In a 40 A circuit breaker this part carries the current from the trip coil to a bimetal strip, and one screw in it sets the strip's trip point. All positions are from the front top edge of a steel frame plate, 13 mm wide and 17.8 mm long to the rear: the part stands on the plate, covers the coil's flat copper lead (top level with the plate, 0.3 to 5.1 mm in front), and holds the strip's foot 4 mm up, 14.5 to 17.9 mm behind, from where the strip runs forward to a tip 15.5 mm in front. An upright M2.5 x 4 set screw, 12.65 mm behind and reached by a key through a 2.8 mm hole in the strip, turns in the part and presses on the plate, and must lift the rear so that the tip drops; the part should add almost no heat at 40 A, works from -25 to 55 °C, and is needed 1,000,000 times a year.

The part must conduct well and still bend under a small screw, so it is stamped from 2 mm copper, 7 mm wide. From lead to strip is about 17 mm, which gives 40² x 0.0175 x 0.017 / 14 = 0.03 W.

- **Front:** a flat runs 5.3 mm ahead of the plate, so the coil lead can be welded under it. Only the first 2.7 mm behind the plate's edge is brazed down.
- **Slope:** the strip then climbs 2 mm at about 10°. With its own thickness that makes the 4 mm to the bimetal's foot, which is brazed on the rear flat. The climb also leaves 1.7 mm of air under the screw hole, so about 10 mm of copper is free to bend.
- **Thread:** M2.5 is tapped upright through the slope. The 2 mm thickness gives 2 / 0.45 = 4.4 turns, and 2.25 mm of copper stays on each side of the hole.

The model, in OpenSCAD:

```openscad
// Bimetal bracket. Brazed on the frame at its front. The calibration screw stands on that frame and bends the rear end up.
// X runs to the rear, Y up, Z across from the strip's middle. The frame plate's front top edge is at X -25.5, Y 61.8.

$fn = 96;

STRAP_AT = -14.5;
COMB_GAP = 1.8;
STRIP_W = 7;
// Bent strips: path of the middle line, thickness, width, inner bend radius
STRAP = [[[STRAP_AT, 3.2], [STRAP_AT, 19.25], [-23.5, 19.25]], 1.5, 8, 1.2];
BRACKET = [[[-30.8, 62.8], [-22.5, 62.8], [-11, 64.8], [-7.6, 64.8]], 2, STRIP_W, 2];
FRAME = [17.8, 13, 1.5];
FRAME_AT = [-16.6, 60.3];
ADJUSTER = [STRAP_AT + (STRAP[1] + COMB_GAP) / 2, FRAME_AT[1] + FRAME[2]];
ADJUSTER_THREAD = [2.5, 0.45];
BEND_STEPS = 8;

function heading(a, b) = atan2(b[1] - a[1], b[0] - a[0]);
function normal(a) = [-sin(a), cos(a)];

// The path with its corners rounded to radius r, moved sideways by d.
function side(path, r, d) =
    let (n = len(path) - 1)
    [
        path[0] + d * normal(heading(path[0], path[1])),
        for (i = [1 : n - 1])
            let (
                a0 = heading(path[i - 1], path[i]),
                a1 = heading(path[i], path[i + 1]),
                s = sign(a1 - a0),
                centre = path[i] + s * r / cos((a1 - a0) / 2) * normal((a0 + a1) / 2)
            )
            for (k = [0 : BEND_STEPS])
                centre + (d - s * r) * normal(a0 + (a1 - a0) * k / BEND_STEPS),
        path[n] + d * normal(heading(path[n - 1], path[n]))
    ];

// The edge view of a bent strip.
module band(form) {
    t = form[1];
    r = form[3] + t / 2;
    upper = side(form[0], r, t / 2);
    lower = side(form[0], r, -t / 2);
    polygon(concat(lower, [for (i = [len(upper) - 1 : -1 : 0]) upper[i]]));
}

module strip(form) {
    linear_extrude(height = form[2], center = true)
        band(form);
}

difference() {
    strip(BRACKET);
    translate([ADJUSTER[0], ADJUSTER[1], 0])
        rotate([90, 0, 0])
            cylinder(d = ADJUSTER_THREAD[0], h = 2 * STRIP_W, center = true);
}
```
